A belt motor is bolted to an upright plate, and that plate has to be joined to a horizontal slide. This part makes the joint. Heights are from the slide's top face.

- Motor axis: along x at y = 160, 39 mm up.
- Upright plate: 6 mm thick, x from 202 to 208, 56 mm wide about the axis. Its lower edge is 4 mm up and has M3 threads at y = 152, 162, 172 and 182.
- Slide: M4 threads at x = 186 and 224, y = 130 and 180; 4 mm pins at (186, 143) and (186, 167).
- Belt: pulls 66 N toward −y at x = 194, at the height of the axis.
- The motor's underside is 17.6 mm up, beyond x = 208. A table edge passes at x = 175. The slide ends at x = 233 and y = 188.
- Yearly need: 20.

The belt runs 10.9 mm from the upright plate's middle, so besides pulling it twists the plate with 66 × 10.9 ≈ 720 N mm. Screws in the plate's edge alone would have to hold that by friction. A groove 6.1 mm wide and 4 mm deep stands close to both faces and keeps the plate square.

The foot is 55 × 66 × 8 mm, milled from 6061-T6 and anodised. Groove and pin holes are cut in one set-up, which sets the motor square to the slide. Under the groove 4 mm remains. An M3 countersunk head takes 1.7 mm of it, so the four plate screws go in from below and end flush.

Four M4 screws hold the foot down, with heads sunk 4.5 mm. One of them lies under the motor's edge, so the foot is screwed down before the motor goes on. The pins take the belt's pull in shear.

The model, in FreeCAD:

```python
"""Motor foot."""

import math
import FreeCAD as App
import Part
from FreeCAD import Vector

lead_in = 0.4
easy = 0.02
floor_t = 7
wall_h = 98
deck_t = 10
deck_z = floor_t + wall_h
guide_h = 13
seat_depth = 1
saddle_t = 10
saddle_y = (-218, 188)
saddle_step_x = 233
saddle_z = deck_z + deck_t + guide_h - seat_depth
saddle_top = saddle_z + saddle_t
plate_t = 6
plate_foot = 35
x_axis_z = 176
x_motor_y = 160
x_motor_face = 208
foot_x, foot_y, foot_t = (178, saddle_step_x), (122, saddle_y[1]), 8
CLEAR = {3: 3.4, 4: 4.5, 5: 5.5, 8: 9}
COUNTERBORE = {3: 6, 4: 7.5, 8: 18}
SUNK_HEAD = {3: 6.72, 4: 8.96, 5: 11.2}
UP = Vector(0, 0, 1)
DOWN = Vector(0, 0, -1)


class Holes:
    """Like holes that open toward `out`: reamed, counterbored or countersunk."""

    def __init__(self, kind, d, at, out, depth, sink=0):
        self.kind = kind
        self.d = d
        self.at = at
        self.out = out
        self.depth = depth
        self.sink = sink


def grid(xs, ys, z):
    return [Vector(x, y, z) for x in xs for y in ys]


def drill(part, *groups):
    """Cuts the holes into the part."""
    for h in groups:
        into = h.out * -1
        for p in h.at:
            if h.kind == "counterbored":
                part = part.cut(Part.makeCylinder(CLEAR[h.d] / 2, h.depth, p, into))
                part = part.cut(Part.makeCylinder(COUNTERBORE[h.d] / 2, h.sink, p, into))
            elif h.kind == "countersunk":
                part = part.cut(Part.makeCylinder(CLEAR[h.d] / 2, h.depth, p, into))
                part = part.cut(Part.makeCone(SUNK_HEAD[h.d] / 2, 1, SUNK_HEAD[h.d] / 2 - 1, p, into))
            elif h.kind == "reamed":
                part = part.cut(Part.makeCylinder(h.d / 2, h.depth, p, into))
                part = part.cut(Part.makeCone(h.d / 2 + lead_in, h.d / 2 - lead_in, 2 * lead_in, p, into))
    return part


plate_screw_x = (-22, -12, -2, 8)  # from the motor's shaft
foot_groove = saddle_top + foot_t - (x_axis_z - plate_foot)
foot_screws = Holes("counterbored", 4, grid((186, 224), (130, 180), foot_t), UP, foot_t, sink=4.5)
foot_plate_screws = Holes("countersunk", 3, grid([x_motor_face - plate_t / 2], [x_motor_y - y for y in plate_screw_x], 0), DOWN, foot_t)
foot_dowels = Holes("reamed", 4 + easy, grid([186], (143, 167), 0), DOWN, foot_t)
foot_holes = [foot_screws, foot_plate_screws, foot_dowels]
groove_play = 0.05


def plate_groove(middle, mouth, depth):
    """The section of the groove that takes a motor plate; depth is signed, from the mouth."""
    half, lip = plate_t / 2 + groove_play, math.copysign(lead_in, depth)
    side = [(half + lead_in, mouth), (half, mouth + lip), (half, mouth + depth)]
    points = [(middle + u, z) for u, z in side] + [(middle - u, z) for u, z in reversed(side)]
    points.append(points[0])
    return Part.Face(Part.makePolygon([Vector(x, 0, z) for x, z in points]))


foot = Part.makeBox(foot_x[1] - foot_x[0], foot_y[1] - foot_y[0], foot_t, Vector(foot_x[0], foot_y[0], 0))
groove = plate_groove(x_motor_face - plate_t / 2, foot_t, -foot_groove).extrude(Vector(0, 2 * foot_y[1], 0))
foot = foot.cut(groove)
foot = drill(foot, *foot_holes)

result = foot.removeSplitter()
Part.show(result)
```
